The hub of a valve's swinging disc sits in a pocket of the body, and a spacer on each side keeps it central.

- Gap from hub to pocket wall: 4.5 mm on each side
- Shaft through the spacer: 17.8 mm
- Hub: 26 mm across; the pocket's roof is 15 mm above the shaft's axis
- Wall: flat, around an 18 mm bore
- Motion: the hub swings 55 degrees
- Side load: slight in use; 455 N once, if the shaft's outer fixing is lost on test
- Hub and body are both stainless; wet, no grease
- The disc must stay free to move sideways a little
- Two per valve, 1200 a year

Stainless rubbing on stainless can gall, so the ring is PTFE, turned and parted from rod.

It is 4.1 mm thick in a 4.5 mm gap. The 0.4 mm left on each side keeps the disc free, yet the hub cannot reach the wall. The 18.2 mm bore turns loosely on the shaft.

An outside of 25 mm keeps the ring within the hub's outline and 2.5 mm below the pocket's roof. It leaves a face of about 230 mm², so even the 455 N case presses with only 2 MPa. Both sides use the same plain ring, which cannot be fitted the wrong way round.

The part in OpenSCAD (millimetres):

```openscad
// Thrust spacer.

$fn = 96;

spacer_d = 25;
spacer_bore = 18.2;
spacer_thick = 4.1;
eps = 0.01;

difference() {
    cylinder(d = spacer_d, h = spacer_thick);
    translate([0, 0, -eps])
        cylinder(d = spacer_bore, h = spacer_thick + 2 * eps);
}
```
